On the side of a robot's elbow, a cast opening lets the arm's cables in. It needs a closure that also carries the conduit's fitting outside and a connector block inside. Datum: the fitting's centre, x forward, y up, in mm.

- Opening: a slot with round ends of about 22 radius, centred at x = -66 and +6. The flat seat round it has ends of 36 radius.
- Seat threads: M4 at (-62, ±29) and (35, 0).
- Fitting: spigot 34 across; two M4 screws, 10 long, through a 6 thick flange at (5, -24.5) and (-5, 24.5).
- Connector block: 22 deep, held by two M3 × 25 screws from inside at (-76, 0) and (-32, 0).
- The moving conduit tugs at the fitting.
- Spatter and dust outside. 200 a year.

Everything bolts to one flat seat, so a flat plate is enough. It follows the seat: 144 mm long, 72 mm wide, with ends of 36 mm radius, so it covers the opening with about 14 mm of land all round.

The thickness comes from the threads. The fitting's screws reach 4 mm past its flange, and a 5 mm steel plate gives them a full diameter of thread. The block's M3 screws get 3 mm. No nuts or inserts are needed, and fitting and block can be changed separately.

A 35 mm hole clears the spigot by 0.5 mm all round. Three 4.5 mm holes fix the plate to the elbow. Mild steel takes spatter that would mark a plastic cover. The outline is laser-cut, the four threads are tapped, and the plate is tumbled and powder coated.

The model, in CadQuery:

```python
"""Conduit plate. The fitting's centre is at x = 190, y = 148; the plate lies on the elbow's seat at z = 0, and z = 5 is its outer face."""

import cadquery as cq

CLEAR = {3: 3.4, 4: 4.5, 5: 5.5, 6: 6.6, 8: 9, 10: 11, 12: 14, 14: 15.5, 16: 17.5}

FITTING_SPIGOT = 34
FITTING_HOLES = 50
PORT_X = (124, 196)
PORT_Z = 148
PORT_R = 36
PORT_T = 5
PORT_TAPS = [(PORT_X[0] + 4, PORT_Z - 29), (PORT_X[0] + 4, PORT_Z + 29), (PORT_X[1] + 29, PORT_Z)]
PORT_FITTING, PORT_HEADING = (190, PORT_Z), 192
PORT_PLATE_TAP = 4
JUNCTION_X = 136
JUNCTION_L = 52
JUNCTION_TAP = 3
JUNCTION_TAPS = [(JUNCTION_X + side * (JUNCTION_L - 8) / 2, PORT_Z) for side in (1, -1)]

plate = (
    cq.Workplane("XY", origin=(sum(PORT_X) / 2, PORT_Z, 0))
    .slot2D(PORT_X[1] - PORT_X[0] + 2 * PORT_R, 2 * PORT_R)
    .extrude(PORT_T)
)

result = (
    plate.faces(">Z")
    .workplane(origin=(0, 0, 0))
    .pushPoints([PORT_FITTING])
    .hole(FITTING_SPIGOT + 1)
    .pushPoints(PORT_TAPS)
    .hole(CLEAR[4])
    .pushPoints(JUNCTION_TAPS)
    .hole(JUNCTION_TAP)
    .center(*PORT_FITTING)
    .polarArray(FITTING_HOLES / 2, PORT_HEADING + 90, 360, 2)
    .hole(PORT_PLATE_TAP)
)
```
